Between the piston and the two jaws of an air gripper sits one piece that turns 5 mm of rise into 4 mm of opening at each jaw, and pulls them back.

Zero is the jaw slot's floor on the piston's axis, z up, everything closed, in mm. Each jaw has an oblique T-slot leaning inward 38.7° from vertical. Its lips' upper faces cross z 0 at x ±6. The lips are 2.2 thick and 3.8 apart; the undercut over them is 2.8 high and 7.4 wide. The chamber's floor is at z -3, the cover at z 9.48. The way in is from above, 6.7 wide, with 21 between the jaws.

A 6 mm bush guides the piece from z -9.2 to -3.2, with an O-ring below it. The piston's 6 mm socket ends at z -21.7. Closing load, all on one jaw: 207 N down, 259 N sideways. 1,500 a year.

Rod and hook are one piece of 16MnCr5. The rod is turned from bar, then flanks and slides are milled; hardening, grinding and nickel plating follow, since every working face slides.

The head is 20 mm long and 6.4 mm wide, so it drops through the 6.7 mm way in. At 6.8 mm high it clears the chamber floor by 0.3 mm when closed and the cover by 0.38 mm when open.

Each slope carries a T-slide 2.74 mm thick on a 3.4 mm web, with 0.06 mm of play in the undercut. Fully open, about 3.5 mm of slide still bears on the two lips, 2.6 mm wide together. With all the load on one jaw that is 331 N on 9 mm², or 37 MPa, which suits hard faces. Lead-ins at heel and crest help the slides find the lips.

The rod is 5.97 mm thick, with a long taper at its tip that opens the O-ring gently. An M3 thread in its end holds the piston.

CAD program (CadQuery, mm):

```python
"""Wedge hook: z from the underside of its head, which lies 2.7 below the jaw slot's floor when closed."""

import math
import cadquery as cq

EDGE = 0.2  # broken edges
LEAD = 0.3  # chamfer of the head's lower rim
SEAL_LEAD, SEAL_TAPER = 0.4, 3  # ISO 3601-2 lead-in for an O-ring: its depth, and its length to that depth
POINT = 140  # angle of a drill's point
PITCH = {2.5: 0.45, 3: 0.5, 4: 0.7, 5: 0.8}  # ISO 261 coarse threads
RUN_OUT = 2  # pitches of pilot hole beyond a thread
HEIGHT = 38
SLOT_DEPTH = 11
CHAMBER_Z = 24
ROD_D = 6
PISTON_STROKE, JAW_STROKE = 5, 4
WEDGE_D, WEDGE_W, WEDGE_H, WEB_W = 20, 6.4, 6.8, 3.4
HOOK_X = 6  # where the pulling faces cross the slot's floor when closed
HOOK_T, LIP_T, HOOK_GROOVE = 2.8, 2.2, 2.6  # square to the slope
HOOK_PLAY = 0.06
HOOK_LEAD, HOOK_LEAD_ANGLE = 0.4, 20  # lead-ins at the slides' heel and crest, and their angle to the slope
WEDGE_CLEAR = 0.3  # over the chamber's floor when closed
ROD_L, ROD_PLAY, ROD_ROOT_R, ROD_M, ROD_THREAD = 19, 0.03, 0.5, 3, 6.5
SLOT_Z = HEIGHT - SLOT_DEPTH
SEAL_LEAD_L = SEAL_TAPER * SEAL_LEAD
WEDGE_Z = CHAMBER_Z + WEDGE_CLEAR
RATIO = JAW_STROKE / PISTON_STROKE
SLOPE = math.degrees(math.atan(RATIO))
WEDGE_HOOK_X = HOOK_X + RATIO * (SLOT_Z - WEDGE_Z)
PULL, PUSH = HOOK_PLAY / 2, HOOK_T - HOOK_PLAY / 2  # a slide's two faces, over the jaw's pulling face
LEAD_SLOPE = SLOPE + HOOK_LEAD_ANGLE
HEEL_LEAD = (WEDGE_HOOK_X + PULL * math.hypot(1, RATIO) + HOOK_LEAD, 0)
CREST_LEAD = (WEDGE_HOOK_X + PUSH * math.hypot(1, RATIO) - RATIO * WEDGE_H - HOOK_LEAD, WEDGE_H)


def pair(pitch, v=0):
    return [(-pitch / 2, v), (pitch / 2, v)]


def point_length(d, angle=POINT):
    return d / 2 / math.tan(math.radians(angle / 2))


def tapped(m, depth):
    """The steps (diameter, depth) of a blind thread and its pilot."""
    return [(m, depth), (m - PITCH[m], depth + RUN_OUT * PITCH[m])]


def turned(outline):
    """A solid of revolution about Z from (radius, z) corners."""
    return cq.Workplane("XZ").polyline(outline).close().revolve(360, (0, 0, 0), (0, 1, 0))


def drilling(steps, lead=0):
    """The room of a stepped hole from z = 0 downward, with its lead-in and the drill's point."""
    outline, top = [(0, 0)], lead
    if lead:
        outline.append((steps[0][0] / 2 + lead, 0))
    for d, depth in steps:
        outline += [(d / 2, -top), (d / 2, -depth)]
        top = depth
    return turned(outline + [(0, -top - point_length(steps[-1][0]))])


def slope_plane(x, z=0, angle=SLOPE):
    """The section plane of a sloping face through (x, z): its y is square to that face, up and outward."""
    a = math.radians(angle)
    return cq.Plane(origin=(x, 0, z), xDir=(0, -1, 0), normal=(-math.sin(a), 0, math.cos(a)))


rod = (ROD_D - ROD_PLAY) / 2
wedge = turned([(0, -ROD_L), (rod - SEAL_LEAD, -ROD_L), (rod, SEAL_LEAD_L - ROD_L), (rod, 0),
                (WEDGE_D / 2 - LEAD, 0), (WEDGE_D / 2, LEAD), (WEDGE_D / 2, WEDGE_H), (0, WEDGE_H)])
wedge = (
    wedge.edges("%CIRCLE")
    .filter(lambda e: abs(e.Center().z) < EDGE)
    .sort(lambda e: e.radius())[0]
    .fillet(ROD_ROOT_R)
)
wedge = wedge.intersect(cq.Workplane("XY").box(2 * WEDGE_D, WEDGE_W, 3 * ROD_L))

# A T-shaped slide on each slope: its outer face opens the jaw, its undersides close it
slide = (
    cq.Workplane(slope_plane(WEDGE_HOOK_X))
    .pushPoints([(0, PUSH + WEDGE_H / 2)])
    .rect(2 * WEDGE_W, WEDGE_H)
    .pushPoints(pair(WEB_W + WEDGE_W, PULL - HOOK_GROOVE / 2))
    .rect(WEDGE_W, HOOK_GROOVE)
    .extrude(WEDGE_D, both=True)
)

# Lead-ins at the slide's heel and crest
heel = (
    cq.Workplane(slope_plane(*HEEL_LEAD, LEAD_SLOPE))
    .pushPoints(pair(WEB_W + WEDGE_W, -HOOK_LEAD / 2))
    .rect(WEDGE_W, HOOK_LEAD)
    .extrude(LIP_T, both=True)
)
crest = (
    cq.Workplane(slope_plane(*CREST_LEAD, LEAD_SLOPE))
    .pushPoints([(0, HOOK_LEAD / 2)])
    .rect(2 * WEDGE_W, HOOK_LEAD)
    .extrude(LIP_T, both=True)
)

for turn in (0, 180):
    for room in (slide, heel, crest):
        wedge = wedge.cut(room.rotate((0, 0, 0), (0, 0, 1), turn))

thread = drilling(tapped(ROD_M, ROD_THREAD), EDGE / 2)
wedge = wedge.cut(thread.rotate((0, 0, 0), (1, 0, 0), 180).translate((0, 0, -ROD_L)))

result = wedge
```
